After a servo motor's stator is wound, each slot is still open toward the rotor, and two coils of different phases face each other inside it. This piece closes the slot and parts the coils.

- Slots are at 30° pitch, in a 76 mm stack. An insulating liner, 0.5 mm thick, has lips under the tooth tips; their inner faces lie at radius 21.5 mm. Every radius here is measured from the motor's axis along the middle of the tooth beside the slot.
- The coils fill each side from radius 22.8 to 35.1 mm and leave a lane 2.2 mm wide along the slot's middle.
- Tooth plus liner is 6.2 mm wide.
- It slides in endwise and must not fall toward the rotor. Resin fixes it later.
- End windings stand beyond the stack, so the coils need parting there too; up to 9 mm past the front end is free, but only 6.3 mm past the rear end, where the cap of the winding's thermostat reaches over one slot.
- 460 V, 130 °C, 150 °C at cut-out.
- 12 per motor, 144,000 a year.

Two jobs in one slide-in piece give a tee. The head lies across the slot behind the liner's lips, from radius 21.5 to 22.75 mm, so it cannot drop toward the rotor. The stem runs outward between the two coils.

The stem is 1.5 mm thick in a 2.2 mm lane. That leaves 0.35 mm on each side for wire that bulges a little, and for resin to run in. It reaches radius 35.05 mm, the full depth of the coils. The head has 0.05 mm of play to the coils and to the tooth liners.

The section is constant, so it is extruded in PPSU and cut to length; the material stands the 150 °C cut-out. At 88 mm it sticks out 6 mm past each end of the stack and keeps the phases apart where the wire begins to turn. Corners are rounded to 0.3 mm so that they do not scrape enamel on the way in.

The part in FreeCAD (millimetres):

```python
"""Slot wedge. A tee that slides in after winding: its head shuts the slot behind the liner's lips, its stem parts the two phases."""

from math import cos, radians, tan
import FreeCAD as App
import Part
from FreeCAD import Vector

TEETH = 12
STACK_L = 76
TOOTH_W = 5.2
SLOT_FROM = 21
LINER_T = 0.5
LINER_R = 0.3
WEDGE_STEM, WEDGE_OUT, WEDGE_PLAY = 1.5, 6, 0.05
COIL_FROM = 22.8
COIL_TO = 35.1
TOOTH_PITCH = 360 / TEETH
WOUND_W = TOOTH_W + 2 * LINER_T


def lean(depth, angle):
    return depth * tan(radians(angle))


def slot_line(x, off=0):
    """The point, x along the tooth, that lies so far off the middle of the slot beside it."""
    return Vector(x, lean(x, TOOTH_PITCH / 2) - off / cos(radians(TOOTH_PITCH / 2)), 0)


def other_side(points):
    """The same points on the next tooth, mirrored in the middle of the slot."""
    turn = App.Rotation(Vector(0, 0, 1), TOOTH_PITCH)
    return [turn.multVec(Vector(p.x, -p.y, 0)) for p in reversed(points)]


front, back, edge = SLOT_FROM + LINER_T, COIL_FROM - WEDGE_PLAY, WOUND_W / 2 + WEDGE_PLAY
side = [Vector(front, edge, 0), Vector(back, edge, 0), slot_line(back, WEDGE_STEM / 2), slot_line(COIL_TO - WEDGE_PLAY, WEDGE_STEM / 2)]
points = [slot_line(front), *side, *other_side(side)]
half_l = STACK_L / 2 + WEDGE_OUT

tee = Part.Face(Part.makePolygon(points + points[:1]))
tee.translate(Vector(0, 0, -half_l))
wedge = tee.extrude(Vector(0, 0, 2 * half_l))
# the long edges are the corners of the tee
wedge = wedge.makeFillet(LINER_R, [e for e in wedge.Edges if e.Length > STACK_L])

result = wedge
Part.show(result)
```
